With this piece a thumb flips a kettle's whistle cap through 90° about a 3 mm pin. Measured from the pin with the cap shut, the cap is a drum of 34 mm diameter whose axis lies 27.5 mm below; its straight wall, for welding, runs from 6.5 to 13 mm outward. Between the lever's sides stand an enamelled bracket 10.4 mm wide and a fixed cam, which needs 5.9 mm of free radius. A 4 mm ball rides on the cam, on a line 10° above outward, pressed by a spring 3.9 mm across whose far end sits 15.5 mm from the pin. Open, the lever stops against a cam face 5.9 mm behind the pin and 1.7 to 4.2 mm below it. Flipping takes up to 65 N·mm, and the thumb should feel under 5 N. Steam surrounds it; 30,000 are made yearly.

The piece needs a smooth outside and a deep, shaped inside. Milling that 30,000 times is dear, so it is moulded from stainless 304 powder, sintered and polished.

The tip stands 26.5 mm out, which brings 65 N·mm down to 2.5 N. A scoop of 18 mm radius under it takes the thumb, and runs down to a foot cut to the drum's 17 mm radius for the weld.

The block is 12.6 mm wide and cored out to 0.9 mm cheeks and 1.3 mm walls, so that most of it is thin for sintering. The cheeks leave about 0.2 mm a side over the bracket.

Inside, a 6.2 mm boss holds the ball's 4.1 mm bore, closed at 15.5 mm. The boss runs on as a rib that meets the cam face at 90°. The mould opens along the bore, with 0.5° of draft on the sides, and side pins form the 3.2 mm hinge holes.

The lever is welded to the steaming cap, so at the boil its tip comes to roughly 85 °C, and bare metal burns skin within a second from about 70 °C. A sleeve of heat-proof silicone 2 mm thick therefore covers tip and scoop. In that second it brings the skin to only about 50 °C, where bare steel would bring it to nearly 80 °C. The sleeve is a moulding of its own, shaped to the lever's outer 14 mm, and so stays clear of the hinge pin. It is pushed on over the tip and bonded after the weld, whose heat would char it. It makes the tip about 16 mm wide, and leaves the thumb a scoop of 16 mm radius. The model below is the steel alone.

The model, in CadQuery:

```python
"""Lever, with the cap shut: the origin is on the pin's axis, x runs up and z outward."""

from math import radians, sqrt, tan
import cadquery as cq

cap_r = 17
pin_x = 27.5
pin_hole_d = 3.2
lever_w, lever_top, lever_skirt, lever_edge = 12.6, 8.6, 4.8, 0.4
lever_heel, lever_tip, tip_t, lever_foot, lever_scoop, heel_scoop = 6.5, 26.5, 2.5, (6.9, 12.5), 18, 0.7
lever_wall, cheek_t, pocket_end, lever_draft = 1.3, 0.9, 20, 0.5  # it is cored out from the heel
foot_x = sqrt(cap_r**2 - (lever_w / 2) ** 2) - pin_x
bore_d = 4.1
bore_end = 15.5
bore_tilt = 10
boss_d = 6.2
boss_draft = 1
lobe_r = 2.5
lobe_throw = 3.2
lobe_play = 0.2
sweep_r = lobe_throw + lobe_r + lobe_play
stop_l = 2.5


def along_bore(body):
    """In the lever: z runs out from the pin along the ball's bore."""
    return body.rotate((0, 0, 0), (0, 1, 0), bore_tilt)


def scoop():
    """Centre and middle point of the scoop's arc, from the tip to the foot."""
    start = cq.Vector(lever_top - tip_t, lever_tip)
    end = cq.Vector(foot_x, lever_foot[1])
    chord = end - start
    inward = cq.Vector(-chord.y, chord.x).normalized()
    center = (start + end) * 0.5 - inward * sqrt(lever_scoop**2 - (chord.Length / 2) ** 2)
    middle = center + inward * lever_scoop
    return (center.x, center.y), (middle.x, middle.y)


def drafted(side, width):
    """A block of this side outline, so wide at the pin, that narrows along the bore."""
    draft = pin_x * tan(radians(lever_draft))
    wide, narrow = width / 2 + draft, width / 2 - draft
    wedge = (
        cq.Workplane("YZ")
        .polyline([(-wide, -pin_x), (wide, -pin_x), (narrow, pin_x), (-narrow, pin_x)])
        .close()
        .extrude(pin_x, both=True)
    )
    return side.extrude(width, both=True).intersect(along_bore(wedge))


def lever_block():
    # From the scoop's lower end, round foot and skirt, and up the heel
    side = (
        cq.Workplane("XZ")
        .moveTo(foot_x, lever_foot[1])
        .lineTo(foot_x, lever_foot[0])
        .lineTo(-lever_skirt, lever_foot[0])
        .lineTo(-lever_skirt, -lever_heel)
        .threePointArc(((lever_top - lever_skirt) / 2, heel_scoop - lever_heel), (lever_top, -lever_heel))
        .lineTo(lever_top, lever_tip)
        .lineTo(lever_top - tip_t, lever_tip)
        .threePointArc(scoop()[1], (foot_x, lever_foot[1]))
        .close()
    )
    # Back, tip and scoop have rounded edges
    return (
        drafted(side, lever_w)
        .edges()
        .filter(lambda e: e.Center().z > lever_foot[1] + lever_edge or e.Center().z > 0 and e.Center().x > 0)
        .fillet(lever_edge)
    )


def lever_pocket():
    """The room for bracket and cam, round the boss that holds the ball."""
    side = (
        cq.Workplane("XZ")
        .moveTo(lever_top - lever_wall - pocket_end, -2 * lever_heel)
        .rect(pocket_end, pocket_end + 2 * lever_heel, centered=False)
    )
    scoop_wall = cq.Workplane("XZ").moveTo(*scoop()[0]).circle(lever_scoop + lever_wall).extrude(lever_w, both=True)

    boss = along_bore(
        cq.Workplane("XY", origin=(boss_d, 0, -stop_l))
        .slot2D(3 * boss_d, boss_d)
        .extrude(lever_tip, taper=-boss_draft)
    )
    cam_room = (
        cq.Workplane("XZ")
        .center(0, -sweep_r)
        .slot2D(4 * sweep_r, 2 * sweep_r, 90)
        .extrude(lever_w, both=True)
    )
    bore = along_bore(
        cq.Workplane("XY")
        .circle(bore_d / 2 + bore_end * tan(radians(lever_draft / 2)))
        .extrude(bore_end, taper=lever_draft / 2)
    )
    boss = boss.cut(cam_room).cut(bore)

    return drafted(side, lever_w - 2 * cheek_t).cut(scoop_wall).edges().fillet(lever_edge).cut(boss)


# the foot stands on the cap's drum
drum = cq.Workplane("XY").center(-pin_x, 0).circle(cap_r).extrude(lever_tip, both=True)
pin_hole = cq.Workplane("XZ").circle(pin_hole_d / 2).extrude(lever_w, both=True)

# the steel alone: a silicone sleeve, 2 thick, is bonded over tip and scoop after the weld
result = lever_block().cut(lever_pocket()).cut(drum).cut(pin_hole)
```
